A quadcopter's battery rides on this plate, which closes the body. Datum: the frame's centre, x forward, y left, in mm.

- It rests on eight 5 mm standoffs with M3 threads, at (96.5, ±17.5), (±33.75, ±17.5) and (-99.75, ±11).
- The battery weighs 1.2 kg and presses with up to 44 N at full thrust. It lies flat on a thin pad between x -77 and 38, up to 36 mm wide, and is strapped round the plate.
- Two upright plates, 2 mm thick, at y ±(11.5 to 13.5), need holding from x 81.9 to 93.3.
- A tilting camera's hood rises through the plate's level ahead of x 97, within y ±7.5.
- Propellers of 254 mm turn about (±134, ±152.5); keep 5 mm away.
- Outdoor use, 500 a year.

The battery decides the section. If its 44 N falls midway between the middle standoffs, 67.5 mm apart, the moment is 0.74 N m. Across the windows beside that point 20.6 mm of plate is left; at 2.5 mm thick that gives at most about 35 MPa. Phenolic laminate would bear that stress, but at about 7 GPa it would sag up to 1.5 mm, too soft a seat for the battery of a flying frame. The plate must be cut from T700 carbon fibre in epoxy, with 3K twill faces and 0/90 plies along x: at about 55 GPa it sags 0.2 mm. It is drilled, countersunk and routed.

The screws are countersunk so that nothing stands up under the battery. The plate widens to 42.4 mm round the front and middle standoffs and narrows between them, where the strap passes.

At the nose, a notch back to x 93 clears the camera's hood. The front corners come to about 9 mm from the propeller tips. Slots 2.3 mm wide take the upright plates' tabs, with 0.1 mm of play at each end and round reliefs in the corners, because a router leaves no sharp inside corner. Windows along both sides of the middle web save mass.

CAD program (CadQuery, mm):

```python
"""Top plate."""

import math

import cadquery as cq

M3_CLEAR = 3.2
SINK_D = 6
PLATE_T = 2.5
POST_Y, MID_POST_X, NOSE_POST_X = 17.5, 33.75, 96.5
TAIL_POST_X, TAIL_POST_Y = -99.75, 11
CORNER_R = 1
TAIL_END = [(-77, 16.2, 2), (-81.5, 18.6, 2), (-102.5, 14.6, 2), (-105.2, 8, 1.5)]
TOP_TAIL_NOTCH = [(-103.5, 6.7, 1.5), (-96, 5.8, 1.5), (-94.3, 0, 3)]
TAIL_WINDOW = [(-92, 3.4), (-73, 3.4), (-79.5, 10.5), (-92, 7.7)]
TOP_EDGE = [(93, 8.7, 1.5), (102.3, 10.8, 1), (102.6, 13.7, 2), (98.7, 21.2, 2), (92.5, 21.2, 3), (85.5, 16.9, 3), (43, 16.9, 2),
            (38.8, 21.2, 2), (28.5, 21.2, 2), (25, 18, 2), (-25, 18, 2), (-28.3, 21.2, 2), (-39.8, 21.2, 2), (-43.5, 17.4, 2)]
PAD_WINDOWS = [[(-63.8, 11.2), (-57, 3.5), (-46.7, 3.5), (-41.2, 11.2)],
               [(-31.5, 3.5), (-4.6, 3.5), (-10.5, 11.2), (-26, 11.2)],
               [(4.6, 11.2), (10.3, 3.5), (23.3, 3.5), (27.2, 11.2)]]
TOP_NOSE_WINDOWS = [[(35, 3.7), (58, 3.7), (50, 11), (39, 11)], [(63, 11), (70.2, 3.7), (83.8, 3.7), (76.8, 11)]]
CHEEK_Y, CHEEK_T, RELIEF_D = 11.5, 2, 1.5
TAB_PLAY, TAB_SIDE_PLAY = 0.1, 0.15  # each side; the sheet may be 0.2 over its thickness
TOP_TAB = (81.9, 93.3)


def other_side(corners):
    return [(x, -y, *r) for x, y, *r in reversed(corners)]


def whole(half):
    return half + other_side([corner for corner in half if corner[1]])


def pairs(windows):
    return [*windows, *map(other_side, windows)]


def round_corner(before, corner, after):
    """Start and end of the arc that rounds a corner."""
    x, y, radius = (*corner, CORNER_R)[:3]
    point = cq.Vector(x, y)
    back = (cq.Vector(*before[:2]) - point).normalized()
    ahead = (cq.Vector(*after[:2]) - point).normalized()
    setback = radius / math.tan(back.getAngle(ahead) / 2)
    return point + back * setback, point + ahead * setback


def outline(*loops):
    """Closed wires of straight edges and round corners."""
    sketch = cq.Workplane("XY")
    for loop in loops:
        arcs = [round_corner(*c) for c in zip(loop[-1:] + loop[:-1], loop, loop[1:] + loop[:1])]
        sketch = sketch.moveTo(arcs[-1][1].x, arcs[-1][1].y)
        for start, end in arcs:
            sketch = sketch.lineTo(start.x, start.y).tangentArcPoint((end.x, end.y), relative=False)
        sketch = sketch.close()
    return sketch


def tab_slot(tab, side):
    """Slot for a camera plate's tab, with a relief in each corner."""
    x, y = (tab[1] - tab[0]) / 2 + TAB_PLAY, CHEEK_T / 2 + TAB_SIDE_PLAY
    r = RELIEF_D / 2
    return (
        cq.Workplane("XY", origin=(sum(tab) / 2, side * (CHEEK_Y + CHEEK_T / 2), 0))
        .moveTo(x, -y)
        .lineTo(x, y)
        .threePointArc((x - r, y + r), (x - 2 * r, y))
        .lineTo(-x + 2 * r, y)
        .threePointArc((-x + r, y + r), (-x, y))
        .lineTo(-x, -y)
        .threePointArc((-x + r, -y - r), (-x + 2 * r, -y))
        .lineTo(x - 2 * r, -y)
        .threePointArc((x - r, -y - r), (x, -y))
        .close()
    )


POSTS = [(x, side * y) for x, y in ((NOSE_POST_X, POST_Y), (MID_POST_X, POST_Y), (-MID_POST_X, POST_Y), (TAIL_POST_X, TAIL_POST_Y)) for side in (1, -1)]

plate = outline(whole(TOP_EDGE + TAIL_END + TOP_TAIL_NOTCH)).extrude(PLATE_T)
plate = plate.cut(outline(*pairs([TAIL_WINDOW, *PAD_WINDOWS, *TOP_NOSE_WINDOWS])).extrude(PLATE_T))
for side in (1, -1):
    plate = plate.cut(tab_slot(TOP_TAB, side).extrude(PLATE_T))

result = (
    plate.faces(">Z")
    .workplane(origin=(0, 0, PLATE_T))
    .pushPoints(POSTS)
    .cskHole(M3_CLEAR, SINK_D, 90)
)
```
